80,000 a year: the wheel centre of a toy car, pushed by hand onto a 2 mm steel axle (70 N at most) and looking like a road wheel.

Depths run outward from the wheel's inner edge. The axle's end must stop at 7.0 mm, and a spacer 4 mm across runs against the hub at -0.9 mm. A soft tyre, 11 mm wide, is stretched on. Its main bore is moulded at 25.4 mm and should be stretched by 0.6 mm. An outer lip, 1.3 mm thick with a 21.8 mm bore, needs the same stretch. Inside it has a groove 0.5 mm deep, 2 mm wide at the mouth and 1 mm at the bottom, centred at 7.3 mm.

The tyre passes on 23 N when a child leans on the car. The drive is 2.2 N mm. Nothing may stand out beyond the tyre's outer face.

At 80,000 a year this shape belongs in a mould. ABS takes the detail and is tough enough for a toy wheel.

The tyre sets the outside: a 26 mm seat, a rib 0.5 mm high at 7.3 mm that keeps the tyre on, and a 22.4 mm step for its lip. The barrel is 1.3 mm thick behind the spokes. Round them, from 7.3 to 9.7 mm, it steps in to the face and is 2.9 mm thick. That ring cools last and may sink, so the plastic must enter the mould at the ring and be held under pressure until the ring has set. Fed from the centre, it would be cut off early, as the thinner spokes set first.

The hub begins at -0.9 mm, against the spacer, and its blind bore is 7.9 mm deep, so the axle bottoms at 7.0 mm and places the wheel. The bore is 2.1 mm as a guide. In its last 3 mm four ribs, 0.2 mm wide and 1.9 mm between crests, crush on the axle. They yield before the hub does, which a full tight bore wouldn't.

Five U-shaped spokes, 1.3 mm wide, join a sunken centre to the barrel. They all start at 7.3 mm, so the mould can part behind them, and most walls have 1° of draft to either side.

The part in build123d (millimetres):

```python
"""Rim."""

from math import hypot, radians, tan
from build123d import *

T = 3  # nominal thickness of the car's wooden side rail, which the axle runs in; it helps to place the hub's end
WHEEL_W = 11
WHEEL_X = 36  # inner edge of a wheel
AXLE_FLOAT = 0.6  # side play, each way
BORE = 2.1  # the wheel slides on its 2 mm axle as far as the crush ribs
CRUSH_RIBS, CRUSH_W, CRUSH_L = 4, 0.2, 3  # they yield under a hand's push, which spares the hub
CRUSH_D = 1.9  # between the ribs' crests
BORE_LEAD = 0.3
SPACER_L = 1.5
FLOOR_W = 60
DRAFT = 1
BLEND_R = 0.5  # inside corners of the mouldings
SEAT_D = 26
BARREL_WALL = 1.3
FACE_D, FACE_BORE = 22.4, 20.2
LIP_T = 1.3  # the tyre's outer side wall
RIB_H, RIB_W, RIB_CREST = 0.5, 2, 1  # keeps the tyre on
SEAT_FROM = 5  # the seat is cylindrical from here outward
SPOKE_BACK = 7.3
CENTRE_Z, SPOKE_END_Z, WEB_Z = 9, 9.8, 8.5
CENTRE_D, WEB_D, DISH_FROM = 6.4, 11.6, 3.7
PETALS, PETAL_R = 5, 8.3
PETAL_A, PETAL_B, SPOKE_W = 4.3, 2.2, 1.3  # half axes of a window, width of the spoke round it
SPOKE_BLEND_R = 0.35
DIMPLE_D, DIMPLE_R, DIMPLE_DEEP = 1, 3, 0.3
HUB_D, HUB_DEEP = 4.4, 7.9
SPACER_X = FLOOR_W / 2 + T + AXLE_FLOAT
HUB_OUT = WHEEL_X - SPACER_X - SPACER_L
UP = (Align.CENTER, Align.CENTER, Align.MIN)
DOWN = (Align.CENTER, Align.CENTER, Align.MAX)


def circles(part, d, z):
    """The part's round edges of this diameter at this height."""
    return [e for e in part.edges().filter_by(GeomType.CIRCLE) if abs(2 * e.radius - d) < 1e-3 and abs(e.arc_center.Z - z) < 1e-3]


def ribbed_bore(depth, rib_length=CRUSH_L):
    """The room for a 2 mm shaft, from its mouth at z = 0: a lead-in, a plain guide, and crush ribs at the far end."""
    with BuildPart() as bore:
        Cone(BORE / 2 + BORE_LEAD, BORE / 2, BORE_LEAD, align=UP)
        Cylinder(BORE / 2, depth, align=UP)
        with BuildSketch(Plane.XY.offset(depth)):
            with PolarLocations(BORE / 2, CRUSH_RIBS, 180 / CRUSH_RIBS):
                Rectangle(BORE / 2, CRUSH_W)
            Circle(CRUSH_D / 2, mode=Mode.SUBTRACT)
        extrude(amount=-rib_length, mode=Mode.SUBTRACT)
    return bore.part


def lean(height):
    """What the draft takes off over this height."""
    return height * tan(radians(DRAFT))


def rib_outline(seat):
    """The rib round the rim and its groove in the tyre, from the inner side outward."""
    return [(seat, SPOKE_BACK - RIB_W / 2), (seat + RIB_H, SPOKE_BACK - RIB_CREST / 2),
            (seat + RIB_H, SPOKE_BACK + RIB_CREST / 2), (seat, SPOKE_BACK + RIB_W / 2)]


def petal(grow, way):
    """An oval boss (way = -1) or window (way = 1) of the wheel's face, with its draft."""
    with BuildPart() as oval:
        for z in (SPOKE_BACK, WHEEL_W):
            more = grow + way * lean(z - SPOKE_BACK)
            with BuildSketch(Plane.XY.offset(z)):
                Ellipse(PETAL_A + more, PETAL_B + more)
        loft()
    return oval.part


seat, face, inside = SEAT_D / 2, FACE_D / 2, FACE_BORE / 2
shoulder = WHEEL_W - LIP_T
boss, window, bore = petal(SPOKE_W, -1), petal(0, 1), ribbed_bore(HUB_DEEP)
with BuildPart() as rim:
    # five U-shaped spokes round a sunken centre
    with BuildSketch(Plane.XY.offset(SPOKE_BACK)):
        Circle(WEB_D / 2)
    extrude(amount=WEB_Z - SPOKE_BACK, taper=DRAFT)
    with BuildSketch(Plane.XY.offset(WEB_Z)):
        Circle(CENTRE_D / 2)
    extrude(amount=WHEEL_W - WEB_Z, taper=DRAFT)
    with PolarLocations(PETAL_R, PETALS):
        add(boss)
        add(window, mode=Mode.SUBTRACT)
    Cylinder((face + inside) / 2, WHEEL_W, align=UP, mode=Mode.INTERSECT)
    # the face is dished toward the centre
    with BuildSketch(Plane.XZ):
        Polygon((0, CENTRE_Z), (DISH_FROM, CENTRE_Z), (face, SPOKE_END_Z), (face, WHEEL_W), (0, WHEEL_W), align=None)
    revolve(axis=Axis.Z, mode=Mode.SUBTRACT)
    with Locations((0, 0, CENTRE_Z)), PolarLocations(DIMPLE_R, PETALS):
        Cone(DIMPLE_D / 4, DIMPLE_D / 2, DIMPLE_DEEP, align=DOWN, mode=Mode.SUBTRACT)
    # barrel with its rib, and the hub
    with BuildSketch(Plane.XZ):
        Polygon(
            (seat - BARREL_WALL + lean(SPOKE_BACK), 0), (seat - lean(SEAT_FROM), 0), (seat, SEAT_FROM), *rib_outline(seat),
            (seat, shoulder - BORE_LEAD), (seat - BORE_LEAD, shoulder), (face, shoulder), (face - lean(LIP_T), WHEEL_W),
            (inside + lean(WHEEL_W - SPOKE_BACK), WHEEL_W), (inside, SPOKE_BACK), (seat - BARREL_WALL, SPOKE_BACK), align=None)
        Polygon((0, -HUB_OUT), (HUB_D / 2 - lean(SPOKE_BACK + HUB_OUT), -HUB_OUT), (HUB_D / 2, SPOKE_BACK), (0, SPOKE_BACK), align=None)
    revolve(axis=Axis.Z)
    fillet(circles(rim, HUB_D, SPOKE_BACK) + circles(rim, SEAT_D - 2 * BARREL_WALL, SPOKE_BACK), BLEND_R)
    spoke_ends = [e for e in rim.edges() if e.bounding_box().size.Z > 1 and e.geom_type == GeomType.BSPLINE
                  and all(abs(hypot(v.X, v.Y) - inside) < 0.1 for v in e.vertices())]
    fillet(spoke_ends + circles(rim, FACE_D, shoulder), SPOKE_BLEND_R)
    with Locations((0, 0, -HUB_OUT)):
        add(bore, mode=Mode.SUBTRACT)  # the axle bottoms in it

result = rim.part
```
